- Level plate that closes the top of a toy villa's bay window and carries a small gable.
- Datum: bay centreline at the house wall's outer face; x sideways, y outwards, in mm.
- Below, the bay has three tabs, 8 x 2, rising 2: one at x 0, y 18.0, parallel to the wall; two at x ±16.5, y 8.5, at 60° to the wall and spreading towards it. The bay's front face is at y 19.0, and it is 44 wide at the wall.
- Above, a gable 51 wide stands with its front face at y 19.0. Its two tabs, 10 x 2, reach down 2 at x ±16.
- The house wall has no joint for this plate.
- Load: a child pressing the gable home.
- Indoor toy, packed flat, no glue; 100,000 a year.

The cap joins two sets of tabs, so its slots decide the layout. Three slots of 7.7 x 1.9 mm take the bay and two of 9.7 x 1.9 mm take the gable. Each is 0.3 mm shorter and 0.1 mm narrower than its tab. At least 4.7 mm of board stays between neighbouring slots.

2 mm foam board suits the tabs: they are 2 mm long, so they end flush and neither set gets in the way of the other. The plate is a single flat die-cut blank.

It is 51 mm wide, like the gable, and overhangs the bay by 3.5 mm at each side. In front it runs 4 mm beyond the bay's face, which leaves 4 mm of board outside the gable's slots. The rear edge stops 0.5 mm from the house wall, so the cap seats on the bay without rubbing there.

The part in CadQuery (millimetres):

```python
"""Bay cap, with its underside at z 0.

The origin is on the bay's centreline at the house wall's outer face, but y runs into the house:
the brief's y 19.0 is -19.0 here.
"""

from math import cos, radians, tan
import cadquery as cq


def cosd(angle):
    return cos(radians(angle))


def tand(angle):
    return tan(radians(angle))


T = 2
FOLD_R = 2  # inside radius of the folds between the bay's facets; the machines fold no tighter
GRIP, PINCH = 0.3, 0.1  # a slot is so much shorter and narrower than its tab, within what the core springs back
GAP = 0.5  # where an edge ends beside a piece that doesn't carry it
TAB = 10
SMALL_TAB = 8
EDGE_R = 1
LIP = 4  # board left outside a slot
FACET = 18.5
FACET_TURN = 60
APOTHEM = FACET / 2 / tand(FACET_TURN / 2) + FOLD_R
BAY_CENTRE = FOLD_R * cosd(FACET_TURN)
BAY_OUT = APOTHEM + T - BAY_CENTRE
CAP_W, BAY_GABLE_FEET = 51, (-16, 16)

# Middles of the bay's left, front and right facets, in plan
facet_slots = (
    cq.Workplane("XY", origin=(0, BAY_CENTRE, 0))
    .polarArray(APOTHEM + T / 2, -90 - FACET_TURN, 2 * FACET_TURN, 3)
    .rect(T - PINCH, SMALL_TAB - GRIP)
    .extrude(T)
)

gable_slots = (
    cq.Workplane("XY")
    .pushPoints([(x, T / 2 - BAY_OUT) for x in BAY_GABLE_FEET])
    .rect(TAB - GRIP, T - PINCH)
    .extrude(T)
)

cap = (
    cq.Workplane("XY", origin=(0, -BAY_OUT - LIP, 0))
    .box(CAP_W, BAY_OUT + LIP - GAP, T, centered=(True, False, False))
    .edges("|Z")
    .fillet(EDGE_R)
    .cut(facet_slots)
    .cut(gable_slots)
)

result = cap
```
